A rib for the outer wing panel of a drone; 300 a year. It holds both skins to shape and passes about 26 N of air load to the spar in a 4 g gust.

Datum: the leading edge at this rib, aft positive. The chord is 356 mm. Inside the skins there is 27.6 mm above and 23.6 mm below the chord plane at the thickest point.

What it meets:
- a leading-edge strip, which needs the first 12 mm
- the spar web, 3 mm thick, centred at 78 and crossing 25° off square, with a carbon cap 8 × 1 mm on its top and bottom edge, directly under the skins
- two foam webs, 4 mm thick, at 132 (24° off square) and 228 (21° off square)
- the rear web's front face at 269, 17.7° off square

The spar and foam webs are slotted from their tops to the chord plane. The rib is lowered onto the spar, and the foam webs come up from below.

With 26 N to carry, weight and fit matter more than strength. The rib is 3 mm birch plywood, laser-cut, and needs no tool.

Three slots run from the lower edge to the chord plane and meet the upper slots of the spar and the foam webs. Because these cross at an angle, the slots are wider than the parts: 3 mm of spar at 25° takes 3.3 mm, the rib's own thickness adds 1.4, and 0.2 is play, so the slot is 4.9 mm. The foam webs get 5.9 and 5.7 mm.

Notches above and below the spar let the carbon caps run through unbroken. The nose is cut off straight behind the leading-edge strip.

Four holes, of 24, 30, 24 and 16 mm, lighten the rib between the slots and leave a rim of about 10 mm towards the skins.

The part in CadQuery (millimetres):

```python
"""Fourth rib. x runs aft and y up from the chord plane; the brief's datum, the leading edge at the middle of the rib's thickness, lies at x = 742.8."""

import math
import cadquery as cq

APEX, ROOT_TE = 207, 763                # leading and trailing edge on the centre line
LE_SWEEP, TE_SWEEP = 27, 17.7
JOINT, TIP = 482, 1403                  # half spans to the panel joint and to the fin
WEDGE, TE_HALF = 0.115, 1.0             # slope and edge of the section's straight rear part
CREST = {1: 0.45, -1: 0.7}              # share of the chord that is curved, above and below
SHELL = 0.8
SKIN = 0.8
BOND = 0.15
SLOT_PLAY = 0.2
RIB, WEB = 3, 3
SPAR_AT = 0.22
CAP = (8, 1)
STIFFENERS = (0.37, 0.64)
FOAM = 4
NOSE_STRIP = 10
ELEVON_CHORD = 66
REAR_WEB_AT = 14
SIDES = (1, -1)                         # upper and lower


def sin(angle):
    return math.sin(math.radians(angle))


def cos(angle):
    return math.cos(math.radians(angle))


def tan(angle):
    return math.tan(math.radians(angle))


def lead(x):
    return APEX + x * tan(LE_SWEEP)


def trail(x):
    return ROOT_TE + x * tan(TE_SWEEP)


def chord_point(x, share):
    return lead(x) + share * (trail(x) - lead(x))


def ahead_of_hinge(x, distance):
    return trail(x) - (ELEVON_CHORD + distance) / cos(TE_SWEEP)


def foil(x, side, u, inset):
    """A point (y, height) of the wing section's curved part, from the nose (u = 0) to its end (u = 1), inset from the outside."""
    chord = trail(x) - lead(x)

    def outside(u):
        share = CREST[side] * (1 - cos(90 * u))
        return lead(x) + share * chord, (WEDGE * chord * (1 - share) + TE_HALF) * sin(90 * u)

    (y, h), (y0, h0), (y1, h1) = outside(u), outside(u - 1e-5), outside(u + 1e-5)
    step = math.hypot(y1 - y0, h1 - h0)
    inset *= math.hypot(1, tan(LE_SWEEP) * (h1 - h0) / step)
    return y + inset * (h1 - h0) / step, h - inset * (y1 - y0) / step


def foil_end(x, inset):
    return trail(x) - inset, TE_HALF + inset * (WEDGE - math.hypot(1, WEDGE))


def foil_table(x, side, inset):
    return [foil(x, side, k / 120, inset) for k in range(121)] + [foil_end(x, inset)]


def depth(x, y, side, inset):
    """How far the wing reaches above or below its plane."""
    table = foil_table(x, side, inset)
    k = min(max(sum(p[0] <= y for p in table) - 1, 0), len(table) - 2)
    (y0, h0), (y1, h1) = table[k], table[k + 1]
    return h0 + (h1 - h0) * (y - y0) / (y1 - y0)


def sweep_at(share):
    return math.degrees(math.atan(chord_point(1, share) - chord_point(0, share)))


def spar_height(x, side):
    """The web's edge under its cap; it runs straight from root to tip."""
    def under_cap(x):
        return min(depth(x, chord_point(x, SPAR_AT) + dy, side, SKIN + BOND) for dy in (-5, 0, 5)) - CAP[1]

    return under_cap(JOINT) + (under_cap(TIP) - under_cap(JOINT)) * (x - JOINT) / (TIP - JOINT)


def rib_outline(x, thickness, inset, end):
    """The wing's section where a rib fits between both of its faces, back to y = end."""
    halves = []
    for side in SIDES:
        nose = [foil(x + thickness, side, k / 16, inset) for k in range(17)]
        halves.append([(y, side * min(h, depth(x, y, side, inset))) for y, h in nose])
    upper, lower = halves
    return (
        cq.Workplane("XY")
        .spline(upper, parameters=list(range(17)))
        .lineTo(end, depth(x, end, 1, inset))
        .lineTo(end, -depth(x, end, -1, inset))
        .lineTo(*lower[-1])
        .spline(lower[::-1], parameters=list(range(17)))
        .close()
    )


def lightening(x, y, largest=18):
    """Centre and radius of a hole that leaves a rim all round."""
    up, down = (depth(x, y, side, SHELL) for side in SIDES)
    return (y, (up - down) / 2), min(round((up + down) / 2 - 8), largest)


def crossing(width, thickness, share=SPAR_AT):
    """The slot that a part of that width needs where it crosses another at a spar's sweep."""
    return width / cos(sweep_at(share)) + thickness * tan(sweep_at(share)) + SLOT_PLAY


LEAD_AT = 0.445                         # share of the chord; in the second and third rib the servo's lead runs through this hole, but none reaches the fourth
RIB_HOLES = (0.12, 0.295, LEAD_AT, 0.55)

x, thickness = 1050, RIB
middle = x + thickness / 2
spar_y = chord_point(middle, SPAR_AT)
rib = rib_outline(x, thickness, SKIN + BOND, ahead_of_hinge(x, REAR_WEB_AT + RIB)).extrude(thickness)

for share, width in [(SPAR_AT, WEB)] + [(share, FOAM) for share in STIFFENERS]:
    rib = rib.moveTo(chord_point(middle, share), -30).rect(crossing(width, thickness, share), 60).cutThruAll()

nose_end = lead(x + thickness) + NOSE_STRIP / cos(LE_SWEEP) + 0.5
rib = rib.moveTo(nose_end - 15, 0).rect(30, 60).cutThruAll()

rib = (
    rib.pushPoints([(spar_y, side * (spar_height(middle, side) + 4.8)) for side in SIDES])
    .rect(crossing(CAP[0], thickness), 10)
    .cutThruAll()
)

for share in RIB_HOLES:
    centre, radius = lightening(x + thickness, chord_point(x, share))
    rib = rib.moveTo(*centre).circle(radius - 2).cutThruAll()

result = rib
```
